Turns an outboard's leg and lets it slide up and down. Datum: underside of the steering housing; heights upward.

- Inside: a 28.3 mm leg that slides 150 mm. A 6 x 6 x 14 mm key, centred at 222 mm, turns it and runs in a keyway whose floor is 11.2 mm from the axis.
- Outside: 35 mm ball bearings at 8 to 15 and 129 to 136 mm; 35 mm lip seals at 0 to 7 and 205 to 212 mm.
- A gear wheel with a 35 mm bore stands on the upper bearing and reaches 173 mm. A 6 x 4 x 26 mm key, centred at 154 mm in line with the leg's key, drives it.
- Above the wheel: a gear cover with a 40 mm hole, from 175 to 196 mm, and the housing's lid with a 35.8 mm hole, from 199.9 mm up.
- A clamp collar slides on from above, from 213 mm up, and is held by a dog screw with a 4 mm tip, at 222 mm and a quarter turn clockwise from the keys, seen from above.
- Loads: 1,300 N at the lower bearing and 1,060 N at the upper under full thrust, about 3,100 and 2,500 N when the leg strikes a rock; torque up to 22.5 N m.
- Salt water at both ends. 60 needed a year.

Bearings, seals and leg share one axis, so this is a turned part. In 6061 it stays light. Left bare, it would pit in salt water under the seals' lips and let them leak, so it is hard anodised, 25 µm thick. The coat adds 0.025 mm to the outside, which is turned to 34.96 mm first; all sizes here are those after coating.

The outside is 34.985 mm, which slides through the 35 mm rings. The bore is 28.5 mm, 0.2 mm over the leg. That leaves a wall of 3.2 mm. The sleeve is 234 mm long: it starts 2 mm below the housing and ends at 232 mm, so the collar has 19 mm to sit on.

A 38.1 mm shoulder begins at 173 mm. The wheel comes on from below and is held between this shoulder and the upper bearing.

The wheel's key lies in a round-ended seat, 1.5 mm deep, which leaves 1.75 mm of wall. At 22.5 N m its side bears about 55 MPa, well within 6061. The leg's key needs more depth, so its slot goes right through as a window; the collar closes it from outside. A 4.2 mm hole takes the dog screw. The ends are chamfered so that seals and leg enter without damage. On its way down, though, the upper seal crosses the window and the dog hole, where sharp edges would cut its lip. So both have a bevel at least 0.3 mm deep, and are covered with thin tape while the seal goes over them. Below the bevel, the leg's key still has 3 mm of wall to push on, which bears about 61 MPa at 22.5 N m.

The model, in CadQuery:

```python
"""Steering sleeve. The underside of the steering housing, the brief's datum, is at z = 650 (FOOT_Z); z points up. Sizes are those after hard anodising."""

import math
import cadquery as cq

FOOT_Z = 650
GEAR_FLOOR = 786
SLEEVE_BEARING = (35, 47, 7)
G6 = 0.015
QUILL_R, QUILL_BORE, QUILL_TUBE = (SLEEVE_BEARING[0] - G6) / 2, 28.5, 38.1
WHEEL_NOSE = 3
WHEEL_Z = GEAR_FLOOR + WHEEL_NOSE
WHEEL_HUB = 10
WHEEL_FACE = 24
WHEEL_TOP = WHEEL_Z + WHEEL_HUB + WHEEL_FACE
KEY_W = 6
KEY_L = 26
KEY_FLOOR = 16
KEY_Z = WHEEL_Z + 15
QUILL_LOW, QUILL_SHOULDER, QUILL_TOP = FOOT_Z - 2, 849.5, 882
QUILL_PROFILE = [(QUILL_R - 0.5, QUILL_LOW), (QUILL_R, QUILL_LOW + 1.5), (QUILL_R, WHEEL_TOP), (QUILL_TUBE / 2, WHEEL_TOP), (QUILL_TUBE / 2, QUILL_SHOULDER), (QUILL_R, QUILL_SHOULDER), (QUILL_R, QUILL_TOP - 1.5), (QUILL_R - 0.5, QUILL_TOP)]
COLLAR_SOCKET = 19
COLLAR_Z, GUIDE_H = QUILL_TOP - COLLAR_SOCKET, 9
GUIDE_Z, GUIDE_L, GUIDE_FLOOR = COLLAR_Z + GUIDE_H, 14, 11.2  # a 6 x 6 key, DIN 6885, in a window of the sleeve turns the leg; the collar shuts it in
DOG_HOLE = 4.2
LIP_BEVEL = 0.3  # least depth, round the window and the dog hole: the upper seal's lip crosses them

QUILL_INSIDE = [(QUILL_BORE / 2 + 0.5, QUILL_TOP), (QUILL_BORE / 2, QUILL_TOP - 0.5), (QUILL_BORE / 2, QUILL_LOW + 0.5), (QUILL_BORE / 2 + 0.5, QUILL_LOW)]


def keyseat(floor, middle, length, width):
    """A round-ended slot along z, from its floor outward along y."""
    return cq.Workplane("XZ", origin=(0, floor, middle)).slot2D(length, width, 90).extrude(-10)


def bevel_floor(width):
    """How far from the axis the bevel round a cut of this width begins."""
    return math.sqrt(QUILL_R ** 2 - (width / 2) ** 2) - LIP_BEVEL


def bevel_slot(middle, length, width):
    """Bevels a slot's outer edge at 45 degrees."""
    return (
        cq.Workplane("XZ", origin=(0, bevel_floor(width), middle))
        .slot2D(length, width, 90)
        .workplane(offset=-1)
        .slot2D(length + 2, width + 2, 90)
        .loft(ruled=True)
    )


dog_hole = cq.Workplane("YZ", origin=(0, 0, GUIDE_Z)).circle(DOG_HOLE / 2).extrude(QUILL_TUBE)
dog_bevel = cq.Solid.makeCone(DOG_HOLE / 2, DOG_HOLE / 2 + 1, 1, cq.Vector(bevel_floor(DOG_HOLE), 0, GUIDE_Z), cq.Vector(1, 0, 0))

result = (
    cq.Workplane("XZ")
    .polyline(QUILL_PROFILE + QUILL_INSIDE)
    .close()
    .revolve(360, (0, 0, 0), (0, 1, 0))
    .cut(keyseat(KEY_FLOOR, KEY_Z, KEY_L, KEY_W))  # for a 6 x 4 key, DIN 6885-3
    .cut(keyseat(GUIDE_FLOOR, GUIDE_Z, GUIDE_L, KEY_W))
    .cut(bevel_slot(GUIDE_Z, GUIDE_L, KEY_W))
    .cut(dog_hole)  # the collar's dog screw
    .cut(cq.Workplane(obj=dog_bevel))
)
```
